At the lower end of each leg of a four-wheel robot, a pin turns so that the wheel can lean. This part joins the leg to the pin's bearings. Distances run along the pin's axis from the sealed end.

- Two taper roller bearings, 35 × 62 × 18 mm, at 9 to 27 and 55 to 73 mm, set against each other by a nut.
- A 62 mm lip seal, 7 mm wide, at the start. Pin and nut reach 84 mm; beyond them a cap with a 62 mm spigot, 6 mm long, closes the bore.
- The leg: aluminium box tube, 70 mm along the axis and 50 across, welded on. It arrives 9.2° off square to the axis, and its end lies 46 mm from it.
- A stop lug, 40 × 30 mm, is welded flat to one flank, centred 20 mm toward the leg.
- A landing wheel puts 930 N m across the axis.
- Mud and water. 160 a year.

Bearing seats and two welded neighbours in one piece point to a block of 6061, milled half from each side. It is round, 38 mm in radius, about the pin, which leaves 7 mm of wall round the bearings. Toward the leg it is square-sided and 76 mm wide, so the stop lug gets a flat flank and the 50 mm tube has room for its weld.

The face for the leg is cut 9.2° off parallel to the bore. The tube can then be sawn square.

The length is 90 mm: pin and nut end at 84, and the cap's spigot needs the last 6. Between the bearings the bore narrows from 61.96 to 55 mm, and its two shoulders hold the outer rings apart against the nut. The seats are 0.04 mm tight.

Welding would pull such seats out of line. They are left small at first and finished in one set-up once both the leg and the stop lug are welded.

The part in build123d (millimetres):

```python
"""Leg foot."""

import math
from collections import namedtuple
from build123d import *

TRACK = 1240
SWIVEL_Z = 710
BEAM_Y = 760
KINGPIN_X, KINGPIN_RISE, KINGPIN_TILT = 315, 26, 15
FOOT_Y = 205
FOOT_Z = 360
LEAN_SLOPE = 45
UP, DOWN = (0, 0, 1), (0, 0, -1)
LEAD_IN = 0.5
Round = namedtuple("Round", "r z radius")  # a filleted inside corner of a turned profile


def sin(degrees):
    return math.sin(math.radians(degrees))


def cos(degrees):
    return math.cos(math.radians(degrees))


def tan(degrees):
    return math.tan(math.radians(degrees))


def frame(origin, z=UP, x=None):
    return Plane(origin, x_dir=x, z_dir=z).location


def point(place, *spot):
    return (place * Pos(*spot)).position


def heading(place, way):
    return point(place, *way) - place.position


def outline(corners):
    """A face through corners (x, y) or (x, y, radius)."""
    face = Face(Wire.make_polygon([c[:2] for c in corners]))
    for x, y, radius in (c for c in corners if len(c) == 3):
        face = face.fillet_2d(radius, [face.vertices().sort_by_distance((x, y, 0))[0]])
    return face if face.normal_at().Z > 0 else -face


def chamfered(profile):
    """The corners of a turned profile; (r, z, size) is a chamfered one."""
    corners = []
    for k, corner in enumerate(profile):
        if len(corner) == 2 or isinstance(corner, Round):
            corners.append(corner)
            continue
        r, z, size = corner
        for other in (profile[k - 1], profile[(k + 1) % len(profile)]):
            share = size / math.dist((r, z), other[:2])
            corners.append((r + (other[0] - r) * share, z + (other[1] - z) * share))
    return corners


def half_section(profile):
    return Plane.XZ * outline(chamfered(profile))


TAPER = (35, 62, 18)
SEAT_PRESS = 0.04
TAPER_SEAT = TAPER[1] - SEAT_PRESS
CARTRIDGE_L = 90
TAPER_1 = 9
TAPER_2 = 55
CARTRIDGE_WAIST = 55
CARTRIDGE_BORE = [(TAPER_SEAT / 2, CARTRIDGE_L, 1), (TAPER_SEAT / 2, TAPER_2), (CARTRIDGE_WAIST / 2, TAPER_2), (CARTRIDGE_WAIST / 2, TAPER_1 + TAPER[2]), (TAPER_SEAT / 2, TAPER_1 + TAPER[2]), (TAPER_SEAT / 2, 0, 1)]
KINGPIN = Vector(KINGPIN_X, -BEAM_Y, SWIVEL_Z + KINGPIN_RISE)
KINGPIN_WAY = Vector(-sin(KINGPIN_TILT), 0, cos(KINGPIN_TILT))
FOOT_AT, LEAN_WAY = Vector(TRACK / 2, -FOOT_Y, FOOT_Z), Vector(0, cos(LEAN_SLOPE), sin(LEAN_SLOPE))
LEG_DROP = (KINGPIN - FOOT_AT).dot(KINGPIN_WAY)
LEG_RUN = FOOT_AT - KINGPIN + KINGPIN_WAY * LEG_DROP
LEG = frame(KINGPIN, KINGPIN_WAY, LEG_RUN)
LEG_R = 210
LEG_BEND = 56
HEAD_FACE = 48
FOOT_R = 38
FOOT_FACE = 46
LEG_THIGH = LEG_RUN.length - LEG_DROP / tan(LEG_BEND) - LEG_R * tan(LEG_BEND / 2) - HEAD_FACE
LEG_ARC = LEG_R * math.radians(LEG_BEND)
LEG_SHIN = LEG_DROP / sin(LEG_BEND) - LEG_R * tan(LEG_BEND / 2) - FOOT_FACE
LEG_L = LEG_THIGH + LEG_ARC + LEG_SHIN


def along_leg(s):
    """The place s along the leg tube from its head: x along it, y inboard."""
    turn = math.degrees(min(max(s - LEG_THIGH, 0), LEG_ARC) / LEG_R)
    return Pos(min(s, LEG_THIGH), 0, -LEG_R) * Rot(0, turn, 0) * Pos(max(s - LEG_THIGH - LEG_ARC, 0), 0, LEG_R)


SHIN_WAY = heading(LEG * along_leg(LEG_L), (1, 0, 0))
FOOT_MITRE = math.degrees(math.asin(SHIN_WAY.dot(LEAN_WAY)))
FOOT_SEAM = Pos(0, 0, CARTRIDGE_L / 2) * Rot(0, FOOT_MITRE, 0) * frame((FOOT_FACE, 0, 0), (1, 0, 0), DOWN)  # the face that the shin is welded to
FOOT_BLOCK = FOOT_FACE + 10

with BuildPart() as foot:
    with BuildSketch():
        Circle(FOOT_R)
        Rectangle(FOOT_BLOCK, 2 * FOOT_R, align=(Align.MIN, Align.CENTER))
    extrude(amount=CARTRIDGE_L)
    split(bisect_by=Plane(FOOT_SEAM), keep=Keep.BOTTOM)
    revolve(half_section([(0, CARTRIDGE_L), *[c[:2] for c in CARTRIDGE_BORE], (0, 0)]), axis=Axis.Z, mode=Mode.SUBTRACT)
    chamfer([e for e in foot.edges().filter_by(GeomType.CIRCLE) if abs(e.radius - TAPER_SEAT / 2) < 0.01 and abs(e.arc_center.Z - CARTRIDGE_L / 2) > CARTRIDGE_L / 2 - 1], LEAD_IN)

result = foot.part
```
